- Sprung arm in a camera pan head; holds worm, motor and angle sensor against a wheel.
- Datum: worm axis along x; z = 0 at the wheel's mid-plane. Wheel: 37.5 mm diameter, axis at y −24.
- Worm: 13.2 mm diameter. Bearings 14 × 3.5 from x −13.5, 16 × 5 from x 13, then an M17 × 1 ring, 7 long.
- Motor: face x −16.5, 28 square, pilot 22 × 2; two 2.5 mm high screw heads in 6.5 mm O-rings at y 11.5, z ±11.5 take its torque.
- Greased floor: z −21. Pivot dowel 2.5 mm at (−42, −6).
- Hold-down studs, 7 mm, at (−35, 3), (27.3, −11.3); 11 mm heads, 2.55 above the floor. The arm swings in under the second.
- Hub on the wheel's axis: 36 mm body up to z −4.5; 48 mm flange up to z −17.5, with a flat at y −5.9.
- Spring 4.6 mm, 8.7 N, at x 18, z −12.5, seated at y 3; a fixed 3 mm nose inside it, 0.19 mm off the seat's floor, is the arm's back stop.
- Sensor board: x 25.5, M2.5 at z ±11.5.
- Worst load: 222 N thrust, 81 N separation.
- 1,500 a year.

Both bearings must share one axis, so their bores all open toward +x and step down from 17 to 16 to 14 mm. They are bored in one set-up, and the finished worm slides in from that end. The threaded ring takes the thrust toward +x, the small seat's floor the thrust toward −x. That floor is only 0.75 mm thick, because the motor's pilot lies right behind it, but it shears over π × 14 × 0.75 = 33 mm²: 222 N makes 6.7 MPa.

I mill the arm from 6061-T6 bar. Between the bearings runs a beam 11 mm wide and 7.5 mm deep, which passes the hub's body at 0.5 mm; the foot passes the flange's flat at 0.4 mm.

Under each stud's head the foot is 2.5 mm thick, which leaves 0.05 mm to swing. The front toe ends 0.4 mm short of its stud's shank, so it can slip in under the head.

Two 6.25 mm pockets squeeze the motor's O-rings. The pilot has 0.2 mm of air all round, so the motor can centre itself on the worm.

The model, in build123d:

```python
"""Worm carrier. Carries worm, motor and encoder; it swings on a dowel, and the mesh spring keeps it pressed home. Origin on the worm's axis at the mesh; PIVOT, KEEPERS, PLUG_X, PLUG_Z and SEAM_Z are measured from the wheel's axis, 28.5 below its mid-plane."""

import math
from build123d import *

PLATE_Z = 3.5
SEAM_Z = 7.5
LEAD_IN = 0.3
M25 = 2.5
M25_PITCH = 0.45
BUTTON_SCREW = 5
TAP_PAST, DRILL_PAST = 0.8, 0.8  # thread beyond a screw's tip, core hole beyond the thread
DRILL_POINT = math.tan(math.radians(20)) / 2
DISC_T = 4.5
DISC_GAP = 0.5
RECESS_Z = DISC_T + DISC_GAP
MODULE = 0.6
TEETH = 60
WORM_D = 12
WORM_Y, WORM_Z = (MODULE * TEETH + WORM_D) / 2, 28.5
DOWEL_D = 2.5
DOWEL_HOLE = DOWEL_D - 0.02
NEAR_OD = 14
NEAR_W = 3.5
FAR_OD = 16
FAR_W = 5
NEAR_X = -13.5
FAR_X = 13
MOTOR_X = -16.5
MOTOR_S = 28
MOTOR_PITCH = 23
PILOT_D = 22
PILOT_H = 2
PEG_SEAT = 6.25
PEG_DEEP = 2.5
SOLE = SEAM_Z - WORM_Z
FOOT_X, FOOT_INNER_X, FOOT_TOP = -45, -23.5, -15.5
WALL_X0, WALL_X1, WALL_HALF = MOTOR_X + 0.3, -12.5, 15.5  # the wall in front of the motor
BAR_HALF, BAR_LOW, CARRIER_END, SADDLE_R = 5.5, -16.5, 25.5, 3.5
NEAR_HALF, CHEEK_HALF, CHEEK_H, CHEEK_R, COLLAR_HALF = 7.8, 9.5, 9, 1.6, 10.5
SHOE_X, TOE_X0, TOE_X1, TOE_Y, TOE_T, THRUST_BORE = 17, 21, 31, -7.4, 2.5, 12
NUT_D = 17
NUT_TAP = CARRIER_END - FAR_X - FAR_W
PILOT_SEAT, PILOT_FLOOR = PILOT_D + 0.4, MOTOR_X + PILOT_H + 0.25  # clear of the motor's pilot, which it catches in a fall
PIVOT = (-42, MODULE * TEETH / 2)  # on the line of the worm's thrust, which so neither opens nor wedges the mesh
KEEPERS = [(-35, 27, PLATE_Z), (27.3, 12.7, RECESS_Z)]
KEEPER_D = 7
KEEPER_HEAD = 11
KEEPER_ROOM = 1
PLUG_X = 18
PLUG_Z = 16
SEAT_D, SEAT_DEEP = 5, 2.5
BOARD_T = 1.6
MOTOR_SCREWS = [(a * MOTOR_PITCH / 2, b * MOTOR_PITCH / 2) for a, b in ((1, 1), (-1, 1), (-1, -1), (1, -1))]
PEGS = MOTOR_SCREWS[:2]  # on the side away from the wheel
SENSOR_SCREWS = [(0, MOTOR_PITCH / 2), (0, -MOTOR_PITCH / 2)]
BOARD_TAP = BUTTON_SCREW + TAP_PAST - BOARD_T


def rounded(*corners):
    """An outline through corners (x, y, radius)."""
    with BuildSketch(mode=Mode.PRIVATE) as outline:
        with BuildLine():
            Polyline(*[c[:2] for c in corners], close=True)
        make_face()
        for x, y, radius in corners:
            if radius:
                fillet(outline.vertices().sort_by_distance((x, y, 0))[0], radius)
    return outline.sketch


def between(x0, x1, y0, y1, radius=0):
    """A rectangle by its sides."""
    return rounded((x0, y0, radius), (x1, y0, radius), (x1, y1, radius), (x0, y1, radius))


def turned(*points):
    """A solid turned about z from its half section (diameter, z)."""
    with BuildPart(mode=Mode.PRIVATE) as solid:
        with BuildSketch(Plane.XZ):
            with BuildLine():
                Polyline(*[(d / 2, z) for d, z in points], close=True)
            make_face()
        revolve(axis=Axis.Z)
    return solid.part


def tapped(d, pitch, deep, core=DRILL_PAST):
    """A blind tapped hole down from z = 0, with the core hole and its drill point."""
    drill = d - pitch
    return turned((0, 0), (d, 0), (d, -deep), (drill, -deep), (drill, -deep - core), (0, -deep - core - drill * DRILL_POINT))


def sunk(d, deep, edge):
    """A flat-bottomed bore down from z = 0, with a chamfer at its mouth."""
    return turned((0, 0), (d + 2 * edge, 0), (d, -edge), (d, -deep), (0, -deep))


def facing(origin, way):
    """A plane at origin that looks along way; on upright faces its y is up."""
    return Plane(origin, x_dir=(-way[1], way[0], 0) if not way[2] else (1, 0, 0), z_dir=way)


def carrier_layers():
    """Outlines in x and z, each with the y that it runs from and to."""
    near_end, tower, toe = NEAR_X + NEAR_W, MOTOR_S / 2, SOLE + TOE_T
    near_cheek = lambda side: [(WALL_X1, side * CHEEK_H, CHEEK_R), (near_end, side * CHEEK_H, 0)]
    foot = [(WALL_X0, FOOT_TOP, 0), (FOOT_X, FOOT_TOP, 0), (FOOT_X, SOLE, 0), (WALL_X1, SOLE, 0)]
    wall = [(WALL_X1, WALL_HALF, 0), (WALL_X0, WALL_HALF, 0)]
    spine = rounded(*wall, *foot, (WALL_X1, BAR_LOW, SADDLE_R), (SHOE_X, BAR_LOW, SADDLE_R), (SHOE_X, SOLE, 0), (TOE_X1, SOLE, 0), (TOE_X1, toe, 0), (CARRIER_END, toe, SADDLE_R), (CARRIER_END, tower, 0),
                    (FAR_X, tower, 0), (FAR_X, -CHEEK_H, SADDLE_R), (near_end, -CHEEK_H, SADDLE_R), *reversed(near_cheek(1)))
    return [(spine, -BAR_HALF, BAR_HALF), (rounded(*wall, *foot), 0, COLLAR_HALF), (between(WALL_X0, WALL_X1, SOLE, WALL_HALF), 0, WALL_HALF),
            (rounded(*wall, *foot, *near_cheek(-1), *reversed(near_cheek(1))), 0, CHEEK_HALF), (between(PILOT_FLOOR, near_end, -CHEEK_H, CHEEK_H), -NEAR_HALF, 0),
            (between(FAR_X, CARRIER_END, -CHEEK_H, CHEEK_H), -CHEEK_HALF, CHEEK_HALF), (between(FAR_X + FAR_W, CARRIER_END, -CHEEK_H, CHEEK_H), -COLLAR_HALF, COLLAR_HALF),
            (between(FOOT_X, FOOT_INNER_X, SOLE, FOOT_TOP), -CHEEK_HALF, 0), (between(TOE_X0, TOE_X1, SOLE, toe), TOE_Y, 0)]


near_end, toe = NEAR_X + NEAR_W, SOLE + TOE_T
with BuildPart() as carrier:
    for outline, y0, y1 in carrier_layers():
        extrude(Plane.XZ.offset(-y0) * outline, amount=y1 - y0, dir=(0, 1, 0))
    with Locations(facing((WALL_X0, 0, 0), (-1, 0, 0))):
        CounterBoreHole(THRUST_BORE / 2, PILOT_SEAT / 2, PILOT_FLOOR - WALL_X0, near_end - WALL_X0)
    with Locations(*[facing((WALL_X0, y, z), (-1, 0, 0)) for z, y in PEGS]):
        add(sunk(PEG_SEAT, PEG_DEEP, LEAD_IN), mode=Mode.SUBTRACT)
    with Locations(Plane.YZ.offset(near_end)):
        Hole(NEAR_OD / 2, NEAR_W)  # its floor takes the worm's thrust
    with Locations(Plane.YZ.offset(CARRIER_END)):
        CounterBoreHole(FAR_OD / 2, NUT_D / 2, NUT_TAP, CARRIER_END - FAR_X + SADDLE_R)
        with Locations(*SENSOR_SCREWS):
            add(tapped(M25, M25_PITCH, BOARD_TAP), mode=Mode.SUBTRACT)
    with Locations(facing((PLUG_X, BAR_HALF, PLUG_Z - WORM_Z), (0, 1, 0))):
        Hole(SEAT_D / 2, SEAT_DEEP)
    with Locations((PIVOT[0], PIVOT[1] - WORM_Y, FOOT_TOP)):
        CounterSinkHole(DOWEL_HOLE / 2, DOWEL_HOLE / 2 + LEAD_IN, FOOT_TOP - SOLE, 90)
    with Locations((KEEPERS[0][0], KEEPERS[0][1] - WORM_Y, FOOT_TOP)):
        CounterBoreHole((KEEPER_D + KEEPER_ROOM) / 2, (KEEPER_HEAD + KEEPER_ROOM) / 2, FOOT_TOP - toe, FOOT_TOP - SOLE)

result = carrier.part
```
